A flush actuator's gear frame is open on one side; this part closes it. Datum: plunger axis and housing seat; x along the axles, places are (y,z), mm.

- Frame pillars, for 2.9 mm tapping screws, end at x=22.8: (16,8), (-13.6,60.6), (-3.5,76).
- Axles, 3 mm, end at x=24.5. At (0,37.2) the gears (up to 29.6 across) end at x=17.98, at (3.7,54.8) at x=22.35; at (17,20.9) a lever ends at x=3.7.
- Motor: 20 mm, 15 across flats that face along y, front at x=8.2, (10.5,71.4). Tooth force pushes it sideways.
- Switch: 6.5x13.3, its 6.5 side tilted 28° up from y, top at x=1.8, about (14.6,48.7); it must not lift.
- Board tabs: 1.6x9.4 at y=-27.3, z=12 and 48.
- Housing: 2 mm rib at y=-20.5; 2.9 mm tapping screw at x=30, y=-4, z=1; boss to clear at y=9, up to z=3.3.
- Button well: stands on z=64.8, located at y=-3.3; 100 N.

40,000 a year, no slides.

The plate has to reach several things at different depths, so it is a 2 mm wall with bosses of different lengths, moulded in glass-filled nylon in one pull.

Bosses round the axles end 0.15 mm short of the gears and the lever, which sets their end play. Caps on the outer face close the axle holes, so the axles are trapped without clips. The lever's boss is long, and its bore is relieved except for the last 7 mm.

A half-round hood reaches in to the motor. It surrounds the upper half of the motor's end with 0.05 mm clearance against the tooth force, and a step 0.2 mm in front keeps the motor from sliding out. A single post stands 0.15 mm over the switch.

Three plain holes take screws into the pillars. The lower edge is notched round the housing's boss, and a foot with an open slot reaches out to the housing's screw.

The model, in FreeCAD:

```python
"""Support plate. The model's X is y, its Y is z + 54 (the housing seat is at Y = 54) and its Z is x."""

import FreeCAD as App
import Part
from FreeCAD import Vector
from math import atan2, cos, degrees, radians, sin, sqrt, tan

WALL = 1.8
TOP_Z = 146
BASE_Z = 54
FRONT_RIB_Y = -20.5
FEET, FOOT_Z, FOOT_W, FOOT_T = [(-16.5, -4), (30, -4)], 55, 8, 3  # (x, y) of the housing's two screws; the plate's foot takes the second
SCREW_Y = 9
HEAD_Z = 66
HEAD_H = 9
HEAD_TOP = HEAD_Z + HEAD_H
MODULE = 0.6
PINION_TEETH = 12
WHEEL_TEETH = 48
PINION_W = 6.2
WHEEL_W = 2.4
END_PLAY = 0.15
AXLE_D = 3
AXLE_L = 32
AXLE_X = -7.5
AXLE_HOLE = 3.05
CENTRES = MODULE * (PINION_TEETH + WHEEL_TEETH) / 2 - 0.05  # the tooth force takes up the play of the bores
UPPER_ANGLE = 78
MOTOR_ANGLE = 68
THROW = 4.8
ROLLER_D = 19
GEAR_X, GEAR_L = 5, PINION_W + WHEEL_W
GEAR_STEP = (GEAR_L + END_PLAY) / 2
MOTOR_D = 20
MOTOR_FLATS = 15
MOTOR_X = 8.2
HOOD_X = 4.6
MOTOR_PLAY = 0.2


def polar(start, radius, angle):
    return (start[0] + radius * cos(radians(angle)), start[1] + radius * sin(radians(angle)))


LOWER_AXLE = (0, 91.2)
UPPER_AXLE = polar(LOWER_AXLE, CENTRES, UPPER_ANGLE)
MOTOR_AT = polar(UPPER_AXLE, CENTRES, MOTOR_ANGLE)
PLATE_X = 22.8
PLATE_T = 2
FRAME_FRONT, FRAME_STEP, FRAME_REAR, FRAME_TOP = -30.3, -7.6, 21.7, 137
TENON_Y, TENON_W = -3.3, 3.4
PILLARS = [(16, 62), (-13.6, 114.6), (-3.5, 130)]
SWITCH_T = 5.3
SWITCH_OFFSET = 3.3
SWITCH_FREE = 2.5
SWITCH_PRESS = 1.8
SWITCH_X, SWITCH_ANGLE = -3.5, 28
SWITCH_PIN = polar(LOWER_AXLE, THROW + ROLLER_D / 2 + SWITCH_FREE - SWITCH_PRESS, SWITCH_ANGLE)
SWITCH_AT = polar(SWITCH_PIN, SWITCH_OFFSET, SWITCH_ANGLE + 90)
BUTTON_Y = -20
BUTTON_Z = 139.7
BUTTON_TRAVEL = 18.5
DECK_Z = 140.2
DECK_T = 2
PAD_H = 0.6
DECK_TOP, WELL_Z = DECK_Z + DECK_T, BUTTON_Z - BUTTON_TRAVEL - PAD_H
SHOULDER_Z = WELL_Z - WALL  # the well stands on gear frame and support plate
LEVER_ARM = 17
LEVER_W = 7.4
LEVER_ROLLER_D = 8
LEVER_ANGLE = degrees(atan2(BUTTON_TRAVEL / 2, LEVER_ARM - BUTTON_Y))
PIVOT = (LEVER_ARM, HEAD_TOP + LEVER_ROLLER_D / 2 - LEVER_ARM * sin(radians(LEVER_ANGLE)))
AXLES = [LOWER_AXLE, UPPER_AXLE, PIVOT]
BOARD_Y = -26.5
BOARD_T = 1.6
TAB_Z = [66, 102]
TAB_H = 10


def block(x, y, z, width, height, length):
    """A box centred on (x, y) that rises from z."""
    return Part.makeBox(width, height, length, Vector(x - width / 2, y - height / 2, z))


def cylinders(places, radius, length):
    return [Part.makeCylinder(radius, length, Vector(x, y, 0)) for x, y in places]


def cones(places, d, z0, z1, draft=0.5):
    """Round bosses or core pins, d across at z0 and narrowing toward z1."""
    height = abs(z1 - z0)
    r1 = d / 2 - height * tan(radians(draft))
    return [Part.makeCone(d / 2, r1, height, Vector(x, y, z0), Vector(0, 0, z1 - z0)) for x, y in places]


def motor_corner(grow):
    """Where a flat of the motor's section meets its round."""
    x = MOTOR_FLATS / 2 + grow
    return x, sqrt((MOTOR_D / 2 + grow) ** 2 - x**2)


def hood_plan(z, inset=0):
    """The hood's section, an arch over the upper half of the motor."""
    x1, y1 = motor_corner(1.5 - inset)
    x0, y0 = motor_corner(inset - 1)

    def at(x, y):
        return Vector(MOTOR_AT[0] + x, MOTOR_AT[1] + y, z)

    return Part.Wire(
        [
            Part.LineSegment(at(x1, inset), at(x1, y1)).toShape(),
            Part.Arc(at(x1, y1), at(0, MOTOR_D / 2 + 1.5 - inset), at(-x1, y1)).toShape(),
            Part.LineSegment(at(-x1, y1), at(-x1, inset)).toShape(),
            Part.LineSegment(at(-x1, inset), at(-x0, inset)).toShape(),
            Part.LineSegment(at(-x0, inset), at(-x0, y0)).toShape(),
            Part.Arc(at(-x0, y0), at(0, MOTOR_D / 2 - 1 + inset), at(x0, y0)).toShape(),
            Part.LineSegment(at(x0, y0), at(x0, inset)).toShape(),
            Part.LineSegment(at(x0, inset), at(x1, inset)).toShape(),
        ]
    )


def round_corners(shape, radius):
    """Fillets the edges that run through the plate's thickness."""
    return shape.makeFillet(radius, [e for e in shape.Edges if e.BoundBox.ZLength > PLATE_T / 2])


def rounded(x, y, width, height, radius):
    """A block as thick as the plate, with rounded corners."""
    return round_corners(block(x, y, PLATE_X, width, height, PLATE_T), radius)


def frame_plate():
    """Support plate in outline: toes astride the front rib, a tenon for the button well, slots for the board."""
    corners = [
        (FRAME_FRONT, BASE_Z),
        (FRAME_REAR, BASE_Z),
        (FRAME_REAR, FRAME_TOP),
        (FRAME_STEP, FRAME_TOP),
        (FRAME_STEP, SHOULDER_Z),
        (FRAME_FRONT, SHOULDER_Z),
    ]
    outline = Part.makePolygon([Vector(x, y, PLATE_X) for x, y in corners + corners[:1]])
    sheet = round_corners(Part.Face(outline).extrude(Vector(0, 0, PLATE_T)), 2)
    sheet = sheet.fuse(
        [
            rounded(FRONT_RIB_Y - 2.4, BASE_Z, 2.6, 6, 0.8),
            rounded(FRONT_RIB_Y + 2.4, BASE_Z, 2.6, 6, 0.8),
            rounded(TENON_Y, FRAME_TOP, TENON_W, 2 * (DECK_TOP - FRAME_TOP), 0.8),
        ]
    )
    slots = [block(BOARD_Y - BOARD_T / 2, z, PLATE_X, BOARD_T + 0.3, TAB_H + 0.2, PLATE_T) for z in TAB_Z]
    return sheet.cut(slots).removeSplitter()


def foot(root, screw):
    """A forked lug that reaches from a wall at x = root to under its screw."""
    x, y = screw
    reach = 3.3
    length = x + reach - root
    inset = length * tan(radians(0.5))
    w, t = FOOT_W / 2, (FOOT_T + 0.08) / 2
    lug = Part.makeWedge(-w, 0, -t, inset - t, inset - w, w, length, t, t - inset, w - inset)
    lug.rotate(Vector(0, 0, 0), Vector(1, 0, 0), 90)
    lug.translate(Vector(y, FOOT_Z + FOOT_T / 2, root))

    r, top = 1.6, x + 2 * reach
    a, b = Vector(y - r, 0, x), Vector(y + r, 0, x)
    c, d = Vector(y + r, 0, top), Vector(y - r, 0, top)
    slot = Part.Wire(
        [
            Part.Arc(a, Vector(y, 0, x - r), b).toShape(),
            Part.LineSegment(b, c).toShape(),
            Part.LineSegment(c, d).toShape(),
            Part.LineSegment(d, a).toShape(),
        ]
    )
    fork = Part.Face(slot).extrude(Vector(0, TOP_Z, 0))
    return lug.cut(fork)


outside = PLATE_X + PLATE_T
plate = frame_plate()
plate = plate.cut(rounded(SCREW_Y, BASE_Z, 10, 8, 2))  # clears a screw boss of the housing
plate = plate.fuse(foot(outside, FEET[1]))

# hood that holds the motor in, and against the tooth force
hood_draft = (PLATE_X - HOOD_X) * tan(radians(0.6))
hood = Part.makeLoft([hood_plan(PLATE_X), hood_plan(HOOD_X, hood_draft)], True)
plate = plate.fuse(hood)
seat_l = MOTOR_X + MOTOR_PLAY - HOOD_X
seat = Part.makeCylinder(MOTOR_D / 2 + 0.05, seat_l, Vector(*MOTOR_AT, HOOD_X)).common(
    block(*MOTOR_AT, HOOD_X, MOTOR_FLATS + 0.1, 2 * MOTOR_D, seat_l)
)
plate = plate.cut(seat)

for axle, layer in (LOWER_AXLE, 1), (UPPER_AXLE, 2):
    plate = plate.fuse(cones([axle], 5.8, PLATE_X, GEAR_X + layer * GEAR_STEP + GEAR_L + END_PLAY))
plate = plate.fuse(cones([PIVOT], 7, PLATE_X, LEVER_W / 2 + END_PLAY))
plate = plate.fuse(cones(AXLES, 6, outside, AXLE_X + AXLE_L + 1.5))
plate = plate.cut(cylinders(AXLES, AXLE_HOLE / 2, AXLE_X + AXLE_L + 0.3))
plate = plate.cut(cones([PIVOT], AXLE_D + 0.4, 0, PLATE_X - 5))

# keeps the switch in its holes
keeper = polar(polar(SWITCH_AT, 5.2, SWITCH_ANGLE), -4.7, SWITCH_ANGLE + 90)
plate = plate.fuse(cones([keeper], 4.2, PLATE_X, SWITCH_X + SWITCH_T + END_PLAY))
plate = plate.cut(cylinders(PILLARS, 1.6, 60))

result = plate.removeSplitter()
Part.show(result)
```
